- One half of the case of a drone's slide-in battery; the other half closes it for good.
- Datum: x from the pack's inner side, y from its connector end, z from mid-height.
- Contents: cells from x = 1.6 to 49.2, y = 22 to 162, 84 mm high; a circuit board 80 mm high and 1.6 thick, its rear face at y = 16.
- Connector: 5.8 by 52 mm, centred on x = 22, in an opening 6 by 52.2 mm.
- The aircraft's guide channels, above and below, are centred on x = 22, 4.6 mm wide and 2.4 deep. Their floors lie 99 mm apart.
- The other half meets this one at x = 22, with a recess 1 mm deep that starts 0.65 mm in from the outline.
- A spine stands 1.5 mm beyond x = 0.
- Load: 1.35 kg at 3 g, 40 N.
- UL 94 V-0; rain; 10,000 a year.

The guide channels and the connector share one plane, x = 22, so I part the case there. Each half then carries half the connector opening and half of each sliding flange, and neither needs a slide in its mould.

PC-ABS V0 meets the flame rating and welds. Walls are 1.6 mm, and the sides lean by 0.4 mm over the depth for release. A tongue 1 mm high and 0.85 mm wide runs round the seam, enters the other half's recess and places the two for welding. It just fills the recess, 1 mm in 1 mm, so with a flat top an ultrasonic weld would have no edge to melt, and the seam couldn't be trusted to hold or keep rain out. A ridge therefore runs along the top, 0.4 mm high with a 60° point, and melts as the halves close. Its 0.1 mm² of melt has room beside the tongue, in a gap 1 mm high that widens from 0.1 to 0.15 mm: 0.125 mm².

This half's flange is 2 mm thick, so the pair makes 4 mm in a 4.6 mm channel. It stands 2.8 mm proud, which makes the pack 98.6 mm high between floors 99 mm apart. The leading end is tapered over 12 mm to find the channel by hand.

Two pairs of ribs leave 1.8 mm slots for the 1.6 mm board. It drops in before the case is closed, without screws.

The connector leaves 0.1 mm open all round in its opening, and the live board stands right behind, so an open gap would let rain in on it. After welding, I have that gap filled all round with a thin-flowing, neutral-curing silicone, flush with the end wall and kept off the contacts.

The model, in build123d:

```python
"""Battery tray. The connector end lies at y = -49 here, so y is the brief's y less 49; x and z are the brief's."""

import math
from build123d import *

X, Y, Z = Vector(1, 0, 0), Vector(0, 1, 0), Vector(0, 0, 1)
CUT = Mode.SUBTRACT
WALL = 1.6
CORNER = 0.8
PACK_FRONT = -49
PACK_REAR = 119
PACK_HIGH = 93
PACK_SEAM = 22
RAIL_WIDE = 4
RAIL_HIGH = 2.8
RAIL_FRONT, RAIL_REAR, LEAD_IN, LEAD_IN_LONG = -36, 111, 2.5, 12
PACK_BOARD_Y, PACK_BOARD_SIZE = -33, (48, 80)
GUIDE_PINS = (-23, 23)
PLUG_WINDOW = (6, 2 * GUIDE_PINS[1] + 6.2)
BOARD = 1.6


def slope(angle):
    return math.tan(math.radians(angle))


def facing(at, way, x=None):
    """A place whose z points along way."""
    return Location(Plane(at, x_dir=x, z_dir=way))


def rim(corners, z=0):
    """The lines and arcs through corners (x, y, radius)."""
    points, turns = [Vector(x, y, z) for x, y, _ in corners], []
    for before, at, after, (*_, radius) in zip(points[-1:] + points[:-1], points, points[1:] + points[:1], corners):
        a, b = (before - at).normalized(), (after - at).normalized()
        half = math.acos(a.dot(b)) / 2
        turns.append((at + a * (radius / math.tan(half)), at + (a + b).normalized() * (radius / math.sin(half) - radius), at + b * (radius / math.tan(half))))
    edges = []
    for turn, following, (*_, radius) in zip(turns, turns[1:] + turns[:1], corners):
        edges += ([Edge.make_three_point_arc(*turn)] if radius else []) + [Edge.make_line(turn[2], following[0])]
    return edges


def outline(corners, place=Pos()):
    return place * Face(Wire(rim(corners)))


def oblong(x0, x1, y0, y1, radius):
    return [(x1, y0, radius), (x1, y1, radius), (x0, y1, radius), (x0, y0, radius)]


def centred(wide, high, radius):
    return oblong(-wide / 2, wide / 2, -high / 2, high / 2, radius)


def inset(corners, by):
    """An anticlockwise outline, moved inward."""
    moved = []
    for before, (x, y, radius), after in zip(corners[-1:] + corners[:-1], corners, corners[1:] + corners[:1]):
        a, b = (Z.cross(Vector(q[0] - p[0], q[1] - p[1]).normalized()) for p, q in ((before, (x, y)), ((x, y), after)))
        shift = (a + b) * (by / (1 + a.dot(b)))
        moved.append((x + shift.X, y + shift.Y, radius and max(radius - math.copysign(1, a.cross(b).Z) * by, min(radius / 2, 0.8))))
    return moved


def flank(lower, upper):
    """The face between two edges: flat or conical wherever it can be."""
    a, b, c, d = lower @ 0, lower @ 1, upper @ 1, upper @ 0
    if lower.geom_type == GeomType.LINE:
        if (b - a).normalized().cross((c - d).normalized()).length < 1e-8:
            return Face(Wire.make_polygon([a, b, c, d]))
    elif (upper.arc_center - lower.arc_center).cross(Z).length < 1e-7:
        return Face.revolve(Edge.make_line(a, d), math.degrees(lower.length / lower.radius), Axis(lower.arc_center, (lower % 0).cross(lower % 1)))
    return Face.make_surface_from_curves(lower, upper)


def crease(body, z):
    """The edges of a body that lie at one height."""
    return [edge for edge in body.edges() if all(abs((edge @ t).Z - z) < 1e-5 for t in (0, 1))]


def tiers(levels, place=Pos()):
    """A ruled loft through outlines at rising heights: (z, corners), or (z, corners, radius) where the crease is blended."""
    rims = [rim(corners, z) for z, corners, *_ in levels]
    flanks = [flank(*pair) for lower, upper in zip(rims, rims[1:]) for pair in zip(lower, upper)]
    body = Solid(Shell([Face(Wire(rims[0])), *flanks, Face(Wire(rims[-1]))]))
    for z, _, *blend in levels:
        if any(blend):
            body = body.fillet(*blend, crease(body, z))
    return place * body


def pad(place, wide, high, radius, length, draft=0, mode=Mode.ADD):
    """An oblong pad, rib or window along the z of a place, or of each of several, narrowing by the draft."""
    corners = centred(wide, high, radius)
    solid = tiers([(0, corners), (length, inset(corners, length * slope(draft)))])
    add([at * solid for at in (place if isinstance(place, list) else [place])], mode=mode)


ACROSS = facing((0, 0, 0), X, Y)
PACK_PLAN = oblong(PACK_FRONT, PACK_REAR, -PACK_HIGH / 2, PACK_HIGH / 2, 5)


def tray_body(wall=0):
    return tiers([(wall, inset(PACK_PLAN, wall + 0.4), CORNER + WALL - wall), (PACK_SEAM, inset(PACK_PLAN, wall))], ACROSS)


def seam_rails(way):
    """Half of the flange on which the pack slides, above and below; its nose is tapered."""
    root, top = PACK_HIGH / 2 - 1, PACK_HIGH / 2 + RAIL_HIGH
    plan = [(RAIL_REAR, root, 0), (RAIL_REAR, top, 1), (RAIL_FRONT + LEAD_IN_LONG, top, 3), (RAIL_FRONT, top - LEAD_IN, 0), (RAIL_FRONT, root, 0)]
    rail = tiers(sorted([(PACK_SEAM, plan), (PACK_SEAM + way.X * RAIL_WIDE / 2, inset(plan, 0.04))]), ACROSS)
    add([rail, rail.mirror(Plane.XY)])


def plug_window():
    pad(facing((PACK_SEAM, PACK_FRONT - 1, 0), Y, X), *PLUG_WINDOW, 0, 4.2, mode=CUT)


with BuildPart() as tray:
    add(tray_body())
    seam_rails(-X)
    add(tray_body(WALL), mode=CUT)
    add(tiers([(PACK_SEAM, inset(PACK_PLAN, 0.75)), (PACK_SEAM + 1, inset(PACK_PLAN, 0.8))], ACROSS))  # tongue of the weld seam
    extrude(outline(inset(PACK_PLAN, WALL), ACROSS * Pos(Z=PACK_SEAM)), 1, mode=CUT)
    add(tiers([(PACK_SEAM + 1, inset(PACK_PLAN, 0.96)), (PACK_SEAM + 1.4, inset(PACK_PLAN, 1.19))], ACROSS)
        - tiers([(PACK_SEAM + 1, inset(PACK_PLAN, 1.44)), (PACK_SEAM + 1.4, inset(PACK_PLAN, 1.21))], ACROSS))  # ridge on the tongue, which the weld melts
    for y in (PACK_BOARD_Y + 0.8, PACK_BOARD_Y - BOARD - 0.8):  # slots for the board
        for side in (1, -1):
            pad(facing((1, y, side * (PACK_BOARD_SIZE[1] / 2 + 2)), X, Y), 1.4, 6.6, 0, 12, 0.6)
    plug_window()  # silicone fills the gap round the connector after welding

result = tray.part
```
